Two key locks hold a cabinet door; 2,000 are needed a year. Design the body in which the lock's spindle turns. Depths count from the door's front face.

- The door is 1.5 mm thick. Its hole is 22.5 mm across, with two upright flats 20.2 mm apart. A thin M22 x 1.5 nut fits behind it.
- The spindle's head, 19 mm across, has its underside 2.5 mm in front of the door. Its shank runs in two journals: 14 mm across at the head, 13.5 mm at the rear end, 26.2 mm deep.
- Under the head lie a wave washer, 18.6 x 0.4 mm, and a 14 x 1.5 mm O-ring against drips.
- Behind the spindle's shank turns a cam, 3 mm thick, with straight edges 8 mm either side of the axis. It must stop pointing left and pointing down.
- Key torque: up to 2 N m.

Bearing, thread, seal seat and cam stop all lie on one axis, so I mould them in one piece. Glass-filled polyamide is stiff enough for the thread and needs no paint.

The barrel has an M22 x 1.5 thread for the nut and two flats 20 mm apart. In the door's 20.2 mm opening they take the key's torque; a round barrel would rely on the nut's friction.

The bore narrows from 14.2 mm to about 13.65 mm at the rear, so that the mould's core can be drawn. The smaller rear journal still has about 0.15 mm of play there.

The O-ring's seat is 16.4 mm wide. Round a 14 mm shank that leaves 1.2 mm for a cord of 1.5, a squeeze of 20%.

A lug on the barrel's end stands beside the cam and meets its edge after each quarter turn. The nut has to pass over it, and with a bore of 20.4 mm would stick on a plain lug 22 mm across, 1.6 mm too wide. So the barrel's M22 x 1.5 thread runs on over the lug without a break. The plate outside, 31 x 46 mm, is hollow with 2 mm walls, which thin to 1.5 mm under the scoop.

The part in CadQuery (millimetres):

```python
"""Lock housing, seen from the front: x to the right, y up, z forward from the door's front face."""

import math
import cadquery as cq

BODY_T = 1.2  # sheet of the cabinet's front flange, behind which the cam turns
BODY_FRONT = 25
LOCK_W, LOCK_H, LOCK_PROUD, LOCK_FLAT, LOCK_END, LOCK_WALL = 31, 46, 10, 27, 5, 2
LOCK_RIBS, LOCK_SCOOP_W = 4, 19
LOCK_BOSS = 23.4
BARREL_D = 22
BARREL_FLATS = 20
SPINDLE_HEAD = 19
SPINDLE_D = 14
SPINDLE_PLAY = 0.2
SPINDLE_SEAT = 2.1
O_RING_BORE = 16.4
O_RING_ROOM = 2
CAM_DEPTH = BODY_FRONT + BODY_T
CAM_T = 3
CAM_W = 16
BARREL_END = 0.1 - CAM_DEPTH
DRAFT, ROOT_R = 0.6, 0.5
BOTH = (-1, 1)


def drafted_pad(wide, long, height):
    """A rounded rectangle that narrows forward from the level 0."""
    sketch = cq.Sketch().rect(wide, long).vertices().fillet(1)
    return cq.Workplane("XY").placeSketch(sketch).extrude(height, taper=2)


def drafted_disc(z, d, depth, taper=DRAFT):
    """A disc that goes back from the level z, narrowing by the mould's draft."""
    down = cq.Plane(origin=(0, 0, z), xDir=(1, 0, 0), normal=(0, 0, -1))
    return cq.Workplane(down).circle(d / 2).extrude(depth, taper=taper)


def barrel_flat(side):
    """What one of the barrel's drafted flats takes away."""
    near, long = BARREL_FLATS / 2, CAM_T - BARREL_END
    return (
        cq.Workplane("XZ")
        .polyline([
            (side * near, 0),
            (side * BARREL_D, 0),
            (side * BARREL_D, -long),
            (side * (near - long * math.tan(math.radians(DRAFT))), -long),
        ])
        .close()
        .extrude(BARREL_D, both=True)
    )


def lock_hollow():
    """The room under the lock's plate, which follows its two slopes."""
    flat, end, top = LOCK_FLAT / 2 - 1, LOCK_H / 2, LOCK_PROUD - LOCK_WALL
    low = LOCK_END - LOCK_WALL - 1.5
    slopes = (
        cq.Workplane("YZ")
        .polyline([(-end, 0), (-end, low), (-flat, top), (flat, top), (end, low), (end, 0)])
        .close()
        .extrude(LOCK_W, both=True)
    )
    return drafted_pad(LOCK_W - 2 * LOCK_WALL, LOCK_H - 2 * LOCK_WALL, top).intersect(slopes)


flat, end = LOCK_FLAT / 2, LOCK_H / 2
run, fall = (end - flat) / LOCK_RIBS, (LOCK_PROUD - LOCK_END) / LOCK_RIBS
ribs = [p for i in range(LOCK_RIBS) for p in ((flat + i * run, LOCK_PROUD - i * fall), (flat + (i + 0.5) * run, LOCK_PROUD - (i + 1) * fall))]

housing = (
    drafted_pad(LOCK_W, LOCK_H, LOCK_PROUD)
    .cut(lock_hollow())
    .union(drafted_disc(LOCK_PROUD, LOCK_BOSS, LOCK_PROUD, taper=2))
)

# the sharp hollow edges around the roof of the room; the seats and the bore are cut afterwards
housing = housing.edges(
    cq.selectors.BoxSelector((-LOCK_W, -LOCK_H, 1), (LOCK_W, LOCK_H, LOCK_PROUD - 1), boundingbox=True)
).fillet(ROOT_R)

side_view = (
    cq.Workplane("YZ")
    .polyline([(-end, 0), (-end, LOCK_END), (-flat, LOCK_PROUD), *ribs, (end, LOCK_END), (end, 0)])
    .close()
    .extrude(LOCK_W, both=True)
)
scoop = (
    cq.Workplane("YZ")
    .polyline([(-flat - 0.5, LOCK_PROUD), (2 - end, LOCK_END - 0.5), (1 - end, LOCK_END + 1), (1 - end, LOCK_PROUD)])
    .close()
    .extrude(LOCK_SCOOP_W / 2, both=True)
)
housing = housing.intersect(side_view).cut(scoop)

# M22 x 1.5, drawn at its outside diameter; the thread runs on over the lug, so that the nut can pass
barrel = cq.Workplane("XY").circle(BARREL_D / 2).extrude(BARREL_END - CAM_T)

# the cam's room, cut from the barrel's end, leaves the lug that stops the cam at both ends of its quarter turn
cam_plane = cq.Workplane("XY", origin=(0, 0, BARREL_END))
cam_room = (
    cam_plane
    .polyline([
        (0, 0),
        (0, CAM_W / 2),
        (-BARREL_D, CAM_W / 2),
        (-BARREL_D, -BARREL_D),
        (CAM_W / 2, -BARREL_D),
        (CAM_W / 2, 0),
    ])
    .close()
    .extrude(-CAM_T)
)
hub_room = cq.Workplane("XY", origin=(0, 0, BARREL_END)).circle(CAM_W / 2 + 0.3).extrude(-CAM_T)
housing = housing.union(barrel.cut(cam_room).cut(hub_room))

for side in BOTH:
    housing = housing.cut(barrel_flat(side))

housing = (
    housing
    .cut(drafted_disc(LOCK_PROUD, SPINDLE_HEAD + 0.5, LOCK_PROUD - SPINDLE_SEAT))
    .cut(drafted_disc(SPINDLE_SEAT, O_RING_BORE, O_RING_ROOM))
    .cut(drafted_disc(SPINDLE_SEAT - O_RING_ROOM, SPINDLE_D + SPINDLE_PLAY, SPINDLE_SEAT - BARREL_END))
)

result = housing
```
